Each small barrel roller round the rim of an omnidirectional wheel needs a hard centre that carries its soft plastic tread and turns on a fixed stainless axle. The axle is 5 mm across and the tabs that hold it stand 45 mm apart. The tread is moulded on, 43 mm long, 18 mm across in the middle and 14.6 mm at its ends, and must neither slip round nor slide off. One roller can carry a whole wheel's 147 N, and it spins at up to about 1,000 rpm on dry, dusty floors without lubrication. Three hundred are needed a year.

The centre is also the bearing, and I chose bearing-grade PEEK, filled with PTFE, graphite and carbon fibre, to run on the stainless axle without a separate bush. Free-cutting brass would bear the pressure, only 0.66 MPa at 147 N over 5 × 44.6 mm, but at 1,000 rpm the bore slides at 0.26 m/s, and unlubricated brass wears too fast for that. Dry on steel it loses roughly 0.6 mm³ per newton and kilometre. With each of a wheel's fifteen rollers loaded a fifteenth of the time, an hour at full speed is 63 m under load; it would rub off 5.5 mm³ and widen the bore by 0.015 mm, so the play of 0.2 mm would double in about 13 hours.

The PEEK runs dry at this 0.17 MPa·m/s and bears the heat when the tread is moulded on. Even at 0.01 mm³ per newton and kilometre, several times its wear on clean steel, it loses only 0.09 mm³ in that hour, and the play doubles in about 800 hours. The core is turned from 8 mm rod, with the knurls cut, not rolled.

A 5.2 mm bore gives 0.2 mm of play on the axle and leaves a 1.4 mm wall. The tread keeps 3.3 mm of plastic at its ends and 5 mm in the middle.

The length is 44.6 mm. That leaves 0.4 mm of end play between the tabs and lets the core stand 0.8 mm proud of the tread at each end, so the core touches the tabs and the tread doesn't.

Knurling at both ends keys the moulded tread. The bore is drilled from both ends, because it is more than eight diameters long.

The part in OpenSCAD (millimetres):

```openscad
// Roller core.

$fn = 96;

CORE_D = 8;
CORE_BORE = 5.2;
CORE_L = 44.6;

edge = 0.3;
lead = 0.3;

// The outside is chamfered at both ends; the bore gets a lead-in at both mouths.
module roller_core() {
    r = CORE_D / 2;
    bore_r = CORE_BORE / 2;
    high = CORE_L / 2;
    low = -high;

    rotate_extrude()
        polygon([
            [r - edge, low],
            [r, low + edge],
            [r, high - edge],
            [r - edge, high],
            [bore_r + lead, high],
            [bore_r, high - lead],
            [bore_r, low + lead],
            [bore_r + lead, low]
        ]);
}

roller_core();  // bearing-grade PEEK, with knurls cut at both ends to key the tread
```
